- Lets one M5 screw clamp both a fork busbar and a wire at the PE terminal of a surge protector.
- Datum: the screw's axis and the top of a brass tongue, 8.8 mm wide. The tongue is flat from 5.4 mm behind the axis to 6.25 mm in front.
- The fork, 12 mm wide, 2 mm thick with a 6 mm slot, must lie 14 mm above the tongue under the screw's 10 mm head.
- Between fork and tongue a threaded cage, 8 mm long and 11.6 mm wide, travels up the screw. Its top reaches 12 mm above the tongue.
- Screw pull: 2,000 N, passed down to the tongue. The part also carries earth current from the fork.
- 100,000 a year.

The screw's pull has to go round the moving cage, which suggests a bridge with a leg before and behind it. That shape has one constant section, so I saw it from drawn brass channel and drill one hole; it needs no bending tool. C360 cuts cleanly and solders well once tinned.

- The legs are 8.5 mm apart, leaving 0.25 mm at each end of the cage.
- The top is 2 mm thick, which fills the height between the raised cage and the fork. With no fork in, the 10 mm head reaches 0.75 mm over each leg, so it can bear on them directly if the top gives. With a fork in it can't: that overlap lies over the fork's slot, 2 mm above the legs. Each half of the pull then acts about 1.6 mm from the axis, 2.7 mm inside its leg, and bends the top and the fork with 1,000 × 2.7 = 2,700 N·mm. At full yield the top beside its hole bears 6.1 × 2²/4 × 300 = 1,830 N·mm in half-hard brass, and the fork's two 3 mm tines 6 × 2²/4 × 200 = 1,200 N·mm in copper. Together that is 3,030 N·mm, and the corners to the legs add to it: the top holds, but may take a slight set.
- The two legs, 2 mm thick, share the pull on the 8.8 mm wide tongue. The front leg presses with about 1,000/17.6 = 57 MPa. The rear leg has only 5.4 − 4.25 = 1.15 mm of flat under it, so it presses with up to 1,000/10.1 = 99 MPa if the solder bears nothing; half-hard brass yields at about 300 MPa.
- The hole is 5.3 mm, so the M5 thread passes freely.
- The rear leg stands partly over the start of the tongue's bend; solder fills the gap of less than 0.1 mm.

The part in CadQuery (millimetres):

```python
"""Fork bracket, drawn upside down: the fork's seat is at z = 0, the feet that stand on the tongue at z = 14; the screw's axis is Z."""

import cadquery as cq

BRACKET, BRACKET_L, BRACKET_H, BRACKET_W, BRACKET_HOLE = 2, 12.5, 14, 11.4, 5.3  # takes a comb fork 12 wide and up to 2 thick

# Stands on the earth tongue astride the cage; one pull of the screw clamps a fork under its head and a wire under the tongue
bracket = (
    cq.Workplane("XY")
    .rect(BRACKET_W, BRACKET_L)
    .extrude(BRACKET_H)
    .faces(">Z")
    .workplane()
    .rect(BRACKET_W, BRACKET_L - 2 * BRACKET)
    .cutBlind(BRACKET - BRACKET_H)
    .faces("<Z")
    .workplane()
    .hole(BRACKET_HOLE)
)

result = bracket
```
